One compound gear is to serve four gearboxes in a floor-cleaning robot: two wheel drives and two mop drives. That makes 1.2 million a year.

It turns freely on a fixed 3 mm steel pin. Take z = 0 at the input end. Thrust faces stand at z −0.15 and 12.35, or 12.4 in the mop drives. The face at the output end is sunk 0.6 between radii 2.7 and 4.4, so the gear runs on it only inside 2.7.
- Input, all drives: acetal pinion, module 0.7, 12 teeth, shift +0.3, centre distance 17.5, covering z 0 to 4. This gear must have 38 teeth there.
- Output, wheels: acetal ring gear, module 0.8, 64 teeth, shift +0.3, distance 20.8, from z 7.2 up.
- Output, mops: acetal gear, module 0.8, 46 teeth, shift −0.3, distance 23.2, z 6 to 12.5.

The output end has 12 teeth. Pressure angle 20°. The worst load is a jammed wheel, 1.2 N m at the ring gear. Speed is up to 770 rpm. The input end has a clear radius of 14.6 in the wheel drives and 14.1 in the mop drives.

All its mates are acetal, so this gear is nylon 6: unlike plastics wear each other less. At this number it is moulded in one piece, with no fitting of wheel to pinion.

The 12-tooth end has a shift of +0.3. An unshifted pinion of 12 teeth would be undercut, and (17 − 12)/17 = 0.29 cures it. The 38-tooth end takes −0.3, which keeps the centre distance at 17.5.

A jam puts 1.2 N m / 25.6 mm = 47 N on the small teeth. Only 4.8 mm of them meets the ring gear, so the root sees about 47 / (4.8 × 0.8 × 0.3) = 41 MPa. With rounded roots that is acceptable in a brief stall, and rated running is near a quarter of it. Nylon cracks from sharp root corners, so the 12-tooth end has a radius of 0.2 in them. The mates' tips stop at least 0.2 short of the root, so they clear it.

A recess 2.2 deep leaves a 1.8 web and keeps the walls even. The bore tapers from 3.2 at each end to 3.1 inside, so two core pins can draw. A 0.3 hub takes the thrust. The gate sits on its outer part, clear of the face that runs.

CAD program (FreeCAD, mm):

```python
"""Second gear."""

import math

import FreeCAD as App
import Part
from FreeCAD import Vector

PRESSURE_ANGLE, BACKLASH = 20, 0.12
B_WHEEL = (0.7, 38)
B_PINION = (0.8, 12)
SHIFT = 0.3
LARGE_HUB = (2.7, 4)


def polar(radius, angle):
    """A point at an angle from +x."""
    return Vector(radius * math.cos(math.radians(angle)), radius * math.sin(math.radians(angle)), 0)


def teeth(module, count, shift=0.0, gap=False):
    """An involute gear with a tooth (or a gap) on +x."""
    pitch = module * count / 2
    base = pitch * math.cos(math.radians(PRESSURE_ANGLE))
    root, tip = pitch + module * (shift - 1.25), pitch + module * (shift + 1)
    thick = module * (math.pi / 2 + 2 * shift * math.tan(math.radians(PRESSURE_ANGLE))) - BACKLASH / 2

    def involute(r):
        return math.tan(math.acos(base / r)) - math.acos(base / r)

    def half(r):
        return math.degrees(thick / (2 * pitch) + involute(pitch) - involute(max(r, base)))

    foot = root if root > base - 0.05 else base
    middle = foot + 0.45 * (tip - foot)
    edges = []
    for k in range(count):
        mid = (k + gap / 2) * 360 / count
        if foot > root:
            edges.append(Part.makeLine(polar(root, mid - half(root)), polar(foot, mid - half(foot))))
        edges.append(Part.Arc(*[polar(r, mid - half(r)) for r in (foot, middle, tip)]).toShape())
        edges.append(Part.makeLine(polar(tip, mid - half(tip)), polar(tip, mid + half(tip))))
        edges.append(Part.Arc(*[polar(r, mid + half(r)) for r in (tip, middle, foot)]).toShape())
        if foot > root:
            edges.append(Part.makeLine(polar(foot, mid + half(foot)), polar(root, mid + half(root))))
        edges.append(Part.makeLine(polar(root, mid + half(root)), polar(root, mid + 360 / count - half(root))))
    return Part.Face(Part.Wire(edges))


def plug(radius, z0, z1, draft):
    """A round plug from z0 to z1; it narrows by the draft on the way (widens, if that is negative)."""
    height = abs(z1 - z0)
    end = radius - height * math.tan(math.radians(draft))
    return Part.makeCone(radius, end, height, Vector(0, 0, z0), Vector(0, 0, z1 - z0))


def make_second_gear():
    wheel = teeth(*B_WHEEL, -SHIFT, gap=True).extrude(Vector(0, 0, 4))
    wheel = wheel.cut(plug(10.2, 0, 2.2, 5).cut(plug(3.4, 0, 2.2, -5)))

    pinion = teeth(*B_PINION, SHIFT).extrude(Vector(0, 0, 8))
    roots = [e for e in pinion.Edges
             if abs(e.BoundBox.ZLength - 8) < 0.01
             and math.hypot(e.CenterOfMass.x, e.CenterOfMass.y) < 4.2]  # the corners at 4.04; the next lie at 4.51
    pinion = pinion.makeFillet(0.2, roots)  # nylon cracks from sharp roots
    pinion.translate(Vector(0, 0, 4))

    hub = Part.makeCylinder(LARGE_HUB[1], 0.3, Vector(0, 0, 12))
    part = wheel.fuse(pinion).fuse(hub).removeSplitter()
    part = part.cut(plug(1.6, 12.3, 6, 0.5))
    return part.cut(plug(1.6, 0, 6, 0.5))


result = make_second_gear()
Part.show(result)
```
